- Joins a lift's connecting rod to the crank at one end, and to a rocking lever at the other. The same pin serves both.
- Each holds it in a steel plate 20 mm thick, in an 18 H7 bore with a 45° countersink, 1.5 mm deep, on the far face. Nothing may stand out there, as other parts run close by.
- The rod is 12 mm thick and starts 1.5 mm from the plate's near face. Its lined bush has a bore of 18 mm and a 1 mm flange on the plate's side.
- Rod force, in either direction: 300 N m at a crank of 34 mm throw, or 8.8 kN, with the rod square to the crank. At the lower end of the stroke the two are 16.6° from one line, and if the lift jams there, the same torque makes 300/(0.034 × sin 16.6°) = 31 kN.
- The rod swings about half a turn on the crank's pin at each stroke, and less on the lever's, without regreasing.
- It must be possible to take the rod off from its own side.
- 6,000 a year.

The force acts in the middle of the rod, 7.5 mm out from the plate: 8,800 × 7.5 = 66 N m. On an 18 mm section that is 115 MPa, light work for 16MnCr5. A jam at the end of the stroke makes it 31,000 × 7.5 = 233 N m and 406 MPa, still under the core's yield of some 600 MPa; the bush then bears 144 MPa at a standstill, where such linings take about 250 MPa. What settles the material is the running surface: the dry-lined bush carries 8,800/(18 × 12) = 41 MPa and wants a hard, smooth journal. The pin is therefore turned from bar, case hardened and ground.

One diameter does two jobs. Over the plate's 20 mm the seat is ground 0.03 mm over size and pressed in; beyond it the journal is 0.02 mm under size and runs free. A 45° head lies in the countersink, flush with the far face, and stops the pin from being drawn through.

On the free end, a 17 mm groove takes a standard 18 mm circlip over a 1 mm shim and leaves 0.2 mm between rod and shim. With the clip's 0.1 mm in its groove and the 0.5 mm between the bush's flange and the plate, the rod has 0.8 mm of end play on one pin alone. The rod comes off a pin once the clip is out. As the crank's pin and the lever's point towards each other, the lever has to be drawn off its shaft together with the rod.

CAD program (build123d, mm):

```python
"""Rod pin."""

import functools
from build123d import *

PIN_PRESS, PIN_PLAY = 0.03, 0.02  # what a pin's seat has over its size, and its journal under it
BELL_X = (152, 172)
LINK_T = 12
LINK_OFF = 1.5  # from a pin's seat to its link: half a millimetre and the bush's flange
ROD_BUSH = (18, 20, 12, 26)
PIN_SINK = 1.5  # the depth of the countersink in which a pin's head lies flush
CIRCLIPS = {16: (15.2, 1, 2.2, 3.7, 1.7, 3.4, 3.3), 18: (17, 1.2, 2.4, 3.9, 2, 4, 3.6)}  # DIN 471: groove, thickness, width, lugs' height, their holes, width and gap
SHIM_T = 1
LINK_PLAY = 0.2


def outline(points, radius=0):
    """A polygon, with its corners rounded."""
    with BuildSketch() as sketch:
        with BuildLine():
            Polyline(*points, close=True)
        make_face()
        if radius:
            fillet(sketch.vertices(), radius)
    return sketch.sketch


def turned(points, about=(0, 0)):
    """A solid of revolution about an upright axis, from its (radius, height) corners."""
    with BuildPart() as body:
        with BuildSketch(Plane.XZ):
            add(outline(points))
        revolve(axis=Axis.Z)
    return body.part.moved(Pos(*about)) if any(about) else body.part


BELL_T = BELL_X[1] - BELL_X[0]
SHIM_Z = LINK_OFF + LINK_T + LINK_PLAY  # along a pin, from the face of the piece that it is pressed through
GROOVE_Z = SHIM_Z + SHIM_T


def pin_groove(d):
    """Radius, start and end of a circlip's groove."""
    groove, thick, *_ = CIRCLIPS[d]
    return groove / 2, GROOVE_Z, GROOVE_Z + thick + 0.1


def pin_profile(d, stock=0, flat=False):
    """The (radius, z) corners of a pin, from its tip: journal, press seat and countersunk or flat head. With stock for grinding, journal and seat are one."""
    journal, seat, head, end = (d - PIN_PLAY) / 2, (d + PIN_PRESS) / 2 + stock, d / 2 + PIN_SINK - 0.3, pin_groove(d)[2] + 2.2
    shank = [(seat, end - 0.6 - seat + journal)] if stock else [(journal, end - 0.6), (journal, 0), (seat, 0)]
    top = [(seat, -BELL_T), (head, -BELL_T), (head, -BELL_T - PIN_SINK)] if flat else [(seat, d / 2 + PIN_SINK - seat - BELL_T), (head, 0.3 - BELL_T), (head, -BELL_T)]
    return [(journal - 0.6, end), *shank, *top]


def pin_grooves(d, flat):
    """The circlip's groove, and under a flat head the grinding relief."""
    r, start, end = pin_groove(d)
    return [(r, start, end), *[(d / 2 - 0.3, -BELL_T, end - start - BELL_T)] * flat]


@functools.cache
def pressed_pin(d, flat=False):
    profile = pin_profile(d, flat=flat)
    with BuildPart() as pin:
        add(turned([(0, profile[0][1]), *profile, (0, profile[-1][1])]))
        add([turned([(r, start), (d, start), (d, end), (r, end)]) for r, start, end in pin_grooves(d, flat)], mode=Mode.SUBTRACT)
    return pin.part


result = pressed_pin(ROD_BUSH[0])
```
